The thumb drive of a hand exoskeleton rides on its own carrier, held in the air by a lockable arm. Put the datum on the carrier's top, under the drive's rear pivot, with x forward. Two steel feet, 10 mm long and 11.6 mm wide with an M3 nut in the middle, stand at x = 0 and 104.5. Between them the actuator thrusts with 42 N, on a line that climbs from 9.4 mm above the top at the rear to as much as 31 mm at the front. There it turns a lever, whose pivot in the front foot, 9.4 mm above the top, takes 42 N forward and about 32 N upward when the thumb resists. Its 15 mm wide housing hangs as low as 3.1 mm near x = 7 and rises forward. The arm's M5 stud comes in at x = 52, y = -18.5, z = 14, sloping down toward the carrier at 45°. We build 30 a year.

The lever's pivot passes force to the front foot, but no moment. The carrier thus bends most just ahead of the arm's horn, 45.5 mm behind that pivot: 32 N × 45.5 mm − 42 N × 11.5 mm = 970 N mm. A channel answers that with little mass. The base is 18 mm wide and 6 mm thick, with two rails 2.7 mm wide and 4 mm high along its edges. Together they have about 130 mm³ there, which gives 7.5 MPa in solid PLA. At the rear foot, where there are no rails, the screw's hole leaves 68 mm³ for 42 N × 12 mm = 500 N mm, which gives 7.4 MPa.

The rails stand 12.6 mm apart, to pass the 11.6 mm feet. They start at x = 12 and ramp up over 14 mm, because at full height further back they would meet the housing.

A horn at mid-length takes the stud in a melted-in brass insert, and a web ties it to the far rail. The horn's underside slopes at 45°, so the part prints flat on its base without supports there. Shallow seats keep the feet from turning on their single screws.

The part in OpenSCAD (millimetres):

```openscad
// Thumb platform. A channel that carries the thumb's two brackets, with a slanted horn for the arm's stud.

$fn = 96;
eps = 0.01;

SPAN = 104.5;  // rear pivot to lever pivot
LEAD_IN = 0.3;
BRACKET_T = 1.5;
BRACKET_IN = 8.6;
BRACKET_L = 10;
BRACKET_OUT = BRACKET_IN + 2 * BRACKET_T;
SEAT_DEPTH = 0.6;
SEAT_PLAY = 0.3;
SEAT = [BRACKET_L + 2 * SEAT_PLAY, BRACKET_OUT - 2 + 2 * SEAT_PLAY];  // clocks a bracket by its ends and the foot of its bends
M3_CLEAR = 3.4;
M3_SINK = 6.72;
SUNK = 0.4;
PLATE_T = 6;
PLATE_EDGE = 0.8;
// heat-set inserts M5
INSERT_L = 12;
INSERT_WALL = 0.5;
INSERT_ROOM = 1.5;
STUD_THREAD = 5;
PLATFORM_W = 18;
PLATFORM_END = 8;
PLATFORM_R = 3;
HORN_X = 52;
HORN_L = 14;
HORN_Y = -18.5;
HORN_Z = 14;
HORN_FACE = 12;
// along both edges, from under the actuator's housing past the lever's bracket
RAIL_W = 2.7;
RAIL_H = 4;
RAIL_START = 12;
RAIL_RAMP = 14;

function polar(r, angle) = [r * cos(angle), r * sin(angle)];

module plate() {
    hull()
        for (x = [PLATFORM_R - PLATFORM_END, SPAN + PLATFORM_END - PLATFORM_R],
             y = [PLATFORM_R - PLATFORM_W / 2, PLATFORM_W / 2 - PLATFORM_R])
            translate([x, y, -PLATE_T]) {
                cylinder(h = PLATE_EDGE, r1 = PLATFORM_R - PLATE_EDGE, r2 = PLATFORM_R);
                translate([0, 0, PLATE_EDGE])
                    cylinder(h = PLATE_T - PLATE_EDGE, r = PLATFORM_R);
            }
}

// the two rails
module rails() {
    end = SPAN + PLATFORM_END - PLATFORM_R;
    for (side = [0, 1])
        mirror([0, side, 0])
            translate([0, PLATFORM_W / 2, 0])
                rotate([90, 0, 0])
                    linear_extrude(RAIL_W)
                        polygon([
                            [RAIL_START, 0],
                            [end, 0],
                            [end - RAIL_H / 2, RAIL_H],
                            [RAIL_START + RAIL_RAMP, RAIL_H]
                        ]);
}

// the horn, and a web from it to the far rail
module horn() {
    face = [HORN_Y, HORN_Z];
    edge = polar(HORN_FACE / 2, 45);
    upper = face + edge;
    lower = face - edge;
    foot = [-PLATFORM_W / 2, lower.y + lower.x + PLATFORM_W / 2];
    translate([HORN_X, 0, 0])
        rotate([90, 0, 90])
            linear_extrude(HORN_L, center = true)
                polygon([
                    lower,
                    foot,
                    [PLATFORM_W / 2, foot.y],
                    [PLATFORM_W / 2, RAIL_H],
                    [upper.x + upper.y - RAIL_H, RAIL_H],
                    upper
                ]);
}

module insert_hole() {
    r = STUD_THREAD / 2 + INSERT_WALL;
    depth = INSERT_L + INSERT_ROOM;
    translate([0, 0, -depth])
        cylinder(h = depth + eps, r = r);
    translate([0, 0, -LEAD_IN - eps])
        cylinder(h = LEAD_IN + 2 * eps, r1 = r - eps, r2 = r + LEAD_IN + eps);
}

module bracket_seat() {
    translate([-SEAT.x / 2, -SEAT.y / 2, -SEAT_DEPTH])
        cube([SEAT.x, SEAT.y, SEAT_DEPTH + eps]);
    translate([0, 0, -PLATE_T - eps]) {
        sink = M3_SINK / 2 + SUNK + eps;
        cylinder(h = PLATE_T + 2 * eps, d = M3_CLEAR);
        cylinder(h = sink, r1 = sink, r2 = 0);
    }
}

difference() {
    union() {
        plate();
        rails();
        horn();
    }
    translate([HORN_X, HORN_Y, HORN_Z])
        rotate([45, 0, 0])
            insert_hole();
    for (x = [0, SPAN])
        translate([x, 0, 0])
            bracket_seat();
}
```
